At the wrist of a robot hand this piece joins a metal post to the plastic palm and carries up to 0.7 N m of bending. From the middle of the wrist on the base (z up), the post is 33.8 × 24 mm up to z = 11 and 33.8 × 19.9 mm to z = 22, with corners of 3.6 mm and M4 threads at x = ±12.5, z = 16.5 in its front and back; the palm's tenon, 33.4 × 19.4 mm, fills z = 22.5 to 34 and has M2 threads at x = ±7, z = 27 in pads 19.9 mm apart. A strain-relief bush for the main cable snaps into a 9.5 mm hole in a 2 mm wall on the +x side at z = 27.5, the covers around leave 38.6 × 26.6 mm and are cut clear of the M4 screws' heads, and 50 are made a year.

A closed rectangular sleeve holds both post and tenon, and in 6061-T6 its walls can be thin. At 50 a year it is milled from bar and anodised.

Outside it is 38 × 26 mm and inside 34 × 20 mm, which leaves 0.1 mm a side to the post in width and 0.05 mm in depth. The end walls are 2 mm, as the cable bush needs. Front and back are 3 mm, so the small tenon screws can be sunk 2 mm and still bear on 1 mm of metal. The inside corners have a 3.5 mm radius, which lets a 6 mm cutter pass.

The sleeve stands on the post's step at z = 11. Front and back screws hold on faces 20 mm apart, so 0.7 N m puts only about 35 N on each pair. Bent sideways, the tenon's screws are 14 mm apart and take 50 N a pair, or 25 N each, which is still little for an M2 screw. On the -x side a lip runs down to z = 8 beside the post. Two 3.2 mm windows and a fine groove mark the outside.

The part in OpenSCAD (millimetres):

```openscad
// Wrist bracket.

$fn = 96;

eps = 0.1;
sides = [-1, 1];
m2_clear = 2.4;
m2_head = 4.4;
m4_clear = 4.5;
bracket = [38, 26];
bracket_z = [11, 34];
bracket_room = [34, 20];
bracket_lip = 8;
mill_r = 3.5;                   // inside corners
wrist_screw = [12.5, 16.5];     // x and z
tenon_screw = [7, 27];          // x and z
tenon_seat = 11;
window = 3.2;
window_x = 4.5;
bracket_seam = [10, 0.3];       // y and depth of the groove down its -x side
window_r = 0.9;
cable_z = 27.5;
bush_d = 9.5;

wide = bracket[0];
deep = bracket[1];
bottom = bracket_z[0];
top = bracket_z[1];

module rounded_rectangle(size, r) {
    offset(r) square([size[0] - 2 * r, size[1] - 2 * r], center = true);
}

// A clearance hole along Z under a counterbore whose floor is at z = 0.
module sunk_hole(grip, head = m2_head, d = m2_clear) {
    translate([0, 0, -grip - eps]) cylinder(d = d, h = grip + 2 * eps);
    cylinder(d = head, h = 24);
}

difference() {
    translate([0, 0, bracket_lip])
        linear_extrude(top - bracket_lip)
            difference() {
                square(bracket, center = true);
                rounded_rectangle(bracket_room, mill_r);
            }

    // leaves the lip on the -x side, 0.2 mm clear of the post
    translate([-bracket_room[0] / 2 - 0.1, -deep, 0])
        cube([wide + bracket_room[0] / 2 + 0.1, 2 * deep, bottom]);

    // windows in the -y wall
    for (side = sides)
        translate([side * window_x, 0, wrist_screw[1]])
            rotate([90, 0, 0])
                translate([0, 0, deep / 4 + deep / 4])
                    translate([0, 0, -deep / 2 + deep / 2 - deep / 4])
                        linear_extrude(deep / 4 + eps)
                            rounded_rectangle([window, window], window_r);

    // wrist screws, through both walls
    for (side = sides)
        translate([side * wrist_screw[0], 0, wrist_screw[1]])
            rotate([90, 0, 0])
                cylinder(d = m4_clear, h = 2 * deep, center = true);

    // tenon screws
    for (end = sides, side = sides)
        translate([end * tenon_screw[0], side * tenon_seat, tenon_screw[1]])
            rotate([-90 * side, 0, 0])
                sunk_hole(2);

    // cable bush in the +x wall
    translate([0, 0, cable_z])
        rotate([0, 90, 0])
            cylinder(d = bush_d, h = wide);

    // seam
    translate([-wide / 2, bracket_seam[0], 0])
        cylinder(r = bracket_seam[1], h = top + eps, $fn = 4);
}
```
